Main plate of a robotic camera dolly; 100 a year, indoors. Datum: plate centre, x along the rails, top face z=0, millimetres.

The column loads it with 1.1 kN and, in an emergency stop, 460 N m fore and aft.

- Four 24 mm bogie bushes pass through at (±330,±180), each under a 45 mm cap with six M4 on a 33 mm circle.
- The column's flange (x −190…150, y ±162, corners R12) seats at z=−8 on M8 at (±100,±143). Its works hang through x −140…116, y ±116 and x −182…0, y ±89.
- M6 screws pass down at (±210,±97), (±365,±97), (±152,±175), (±330,±120).
- A 166×220 panel at x=305 takes M4 at (305±76,±103), wiring below.
- Noses 254 wide butt at x=±395.
- M22 stop button at (−300,60); M12 fuse holders, caps 15 tall, at x=−252, y=20/45/70, flush.
- M5 earths: top (212,−116), underside (190,−80).

One plate ties bogies, column and noses together, so their positions come from one set-up. I mill it from 20 mm 6061.

The column opening leaves a strip along each side. Half the weight and half the stopping moment put about 143 N m into each, some 40 MPa, so 20 mm is enough.

The flange recess is 8 mm deep with 0.5 mm of play all round. That leaves 12 mm below it, all of it thread for the M8 bolts. The M6 screws are countersunk, so the top stays clear for feet.

Button and fuses stand in wells 15 mm deep. The fuse caps end flush, and 5 mm of floor remains to clamp them on. The panel covers a 148 × 178 mm opening for its wiring.

The outline is 410 mm wide at the waist, rounds the post caps at their own radius and narrows to the noses' 254 mm.

CAD program (build123d, mm):

```python
"""Deck. Heights count from the floor: the plate lies from 214 to 234, so the brief's z=0 is DECK_TOP here."""

from math import cos, radians, sin
from build123d import *

PITCH = {2.5: 0.45, 3: 0.5, 4: 0.7, 5: 0.8, 6: 1, 8: 1.25, 10: 1.5, 16: 2}
CLEARANCE = {2.5: 2.9, 3: 3.4, 4: 4.5, 5: 5.5, 6: 6.6, 8: 9, 10: 11}
COUNTERSINK = 2.24  # ISO 10642 head, times the thread
GAUGE = 360
POST_X, POST_Y = 330, GAUGE / 2
BUSH_D = 24
POST_BRACKET_SCREW = 60
POST_CAP_D = 45
POST_CAP_CIRCLE = 33
DECK_L, DECK_W, DECK_T, DECK_Z, DECK_WAIST = 790, 410, 20, 214, 260
DECK_TOP = DECK_Z + DECK_T
NOSE_W = 254
CHEEK_Y, PLATE_T, RIB_X = 97, 12, 152
CHEEK_DECK_X = (210, 365)
RIB_DECK_Y = 175
PANEL_X = 305
PANEL_L = 166
PANEL_SCREWS = [(PANEL_X + x, y) for x in (-76, 76) for y in (-103, 103)]
STOP_BUTTON = (-300, 60)
STOP_WELL = 50
STOP_Z = DECK_Z + 5
FUSES, FUSE_WELL = [(-252, y) for y in (70, 20, 45)], ((-270, -234), (2, 88))  # travel, lift and head, sunk in the deck beside the stop button
DECK_BONDS = ((212, -116), (190, -80))
CORNERS = range(0, 360, 60)
FLANGE_X = (-190, 150)
FLANGE_W = 324
FLANGE_Z = 226
FLANGE_BOLTS = [(x, y) for x in (-100, 100) for y in (-143, 143)]
Z = Vector(0, 0, 1)
HANGING = (Align.CENTER, Align.CENTER, Align.MAX)
BOTH = (-1, 1)


def facing(way, points):
    """Places at the points, with z along way: the mouths of holes and the seats of screws."""
    return [Plane(point, z_dir=way).location for point in points]


def on_top(z, points):
    return facing(Z, [(x, y, z) for x, y in points])


def under(z, points):
    return facing(-Z, [(x, y, z) for x, y in points])


def circle_of(d, angles):
    return [(d / 2 * cos(radians(a)), d / 2 * sin(radians(a))) for a in angles]


def holes(d, depth, places):
    with Locations(*places):
        Cylinder(d / 2, depth, align=HANGING, mode=Mode.SUBTRACT)


def tapped(m, depth, places):
    """Blind threads, drilled two pitches and a half deeper."""
    holes(m, depth, places)
    holes(round(m - PITCH[m], 1), depth + 2.5 * PITCH[m], places)


def countersunk(m, depth, places):
    holes(CLEARANCE[m], depth, places)
    with Locations(*places):
        Cone(m / 2, COUNTERSINK * m / 2, (COUNTERSINK - 1) * m / 2, align=HANGING, mode=Mode.SUBTRACT)


def about(width, centre=0):
    return centre - width / 2, centre + width / 2


def outline(points, plane=Plane.XY):
    with BuildSketch(plane) as sketch:
        with BuildLine():
            Polyline(*points, close=True)
        make_face()
    return sketch.sketch


def pad(x, y, radius, plane=Plane.XY):
    with BuildSketch(plane) as sketch:
        with Locations((sum(x) / 2, sum(y) / 2)):
            RectangleRounded(x[1] - x[0], y[1] - y[0], radius)
    return sketch.sketch


def corners_near(sketch, points):
    return [sketch.vertices().sort_by_distance(Vector(*point))[0] for point in points]


POST_CAP_SCREWS = circle_of(POST_CAP_CIRCLE, CORNERS)
DECK_SCREWS = [(a * x, b * y) for a in BOTH for b in BOTH for x, y in [*((x, CHEEK_Y) for x in CHEEK_DECK_X), (RIB_X, RIB_DECK_Y), (POST_X, POST_Y - POST_BRACKET_SCREW)]]
FLOOR_W = 2 * CHEEK_Y - PLATE_T


def beside(at, offsets):
    return [(at[0] + x, at[1] + y) for x, y in offsets]


def deck_outline():
    lobe = POST_CAP_D / 2
    with BuildSketch() as plan:
        quarter = [(DECK_WAIST, DECK_W / 2), (POST_X + lobe, POST_Y + lobe), (POST_X + lobe, NOSE_W / 2), (DECK_L / 2, NOSE_W / 2)]
        half = quarter + [(x, -y) for x, y in reversed(quarter)]
        add(outline(half + [(-x, -y) for x, y in half]))
        fillet(corners_near(plan, [(a * (POST_X + lobe), b * (POST_Y + lobe)) for a in BOTH for b in BOTH]), lobe)
        fillet(corners_near(plan, [(a * (POST_X + lobe), b * NOSE_W / 2) for a in BOTH for b in BOTH]), 12)
    return plan.sketch


posts = [(a * POST_X, b * POST_Y) for a in BOTH for b in BOTH]
with BuildPart() as deck:
    extrude(Pos(0, 0, DECK_Z) * deck_outline(), DECK_T, dir=Z)
    extrude(pad((FLANGE_X[0] - 0.5, FLANGE_X[1] + 0.5), about(FLANGE_W + 1), 12.5, Plane.XY.offset(FLANGE_Z)), DECK_T, mode=Mode.SUBTRACT)  # column recess
    extrude(pad((12 - RIB_X, 116), about(232), 10, Plane.XY.offset(DECK_Z)), DECK_T, mode=Mode.SUBTRACT)
    extrude(pad((FLANGE_X[0] + 8, 0), about(FLOOR_W - 4), 10, Plane.XY.offset(DECK_Z)), DECK_T, mode=Mode.SUBTRACT)
    extrude(pad(about(PANEL_L - 18, PANEL_X), about(FLOOR_W - 4), 10, Plane.XY.offset(DECK_Z)), DECK_T, mode=Mode.SUBTRACT)
    holes(BUSH_D, DECK_T, on_top(DECK_TOP, posts))
    holes(CLEARANCE[4], DECK_T, on_top(DECK_TOP, [at for post in posts for at in beside(post, POST_CAP_SCREWS)]))
    countersunk(6, DECK_T, on_top(DECK_TOP, DECK_SCREWS))
    holes(8, FLANGE_Z - DECK_Z, on_top(FLANGE_Z, FLANGE_BOLTS))
    tapped(4, 9, on_top(DECK_TOP, PANEL_SCREWS))
    tapped(5, 10, on_top(DECK_TOP, DECK_BONDS[:1]) + under(DECK_Z, DECK_BONDS[1:]))
    holes(22.5, DECK_T, on_top(DECK_TOP, [STOP_BUTTON]))
    holes(STOP_WELL, DECK_TOP - STOP_Z, on_top(DECK_TOP, [STOP_BUTTON]))
    extrude(pad(*FUSE_WELL, 12, Plane.XY.offset(STOP_Z)), DECK_T, mode=Mode.SUBTRACT)
    holes(12.5, DECK_T, on_top(DECK_TOP, FUSES))

result = deck.part
```
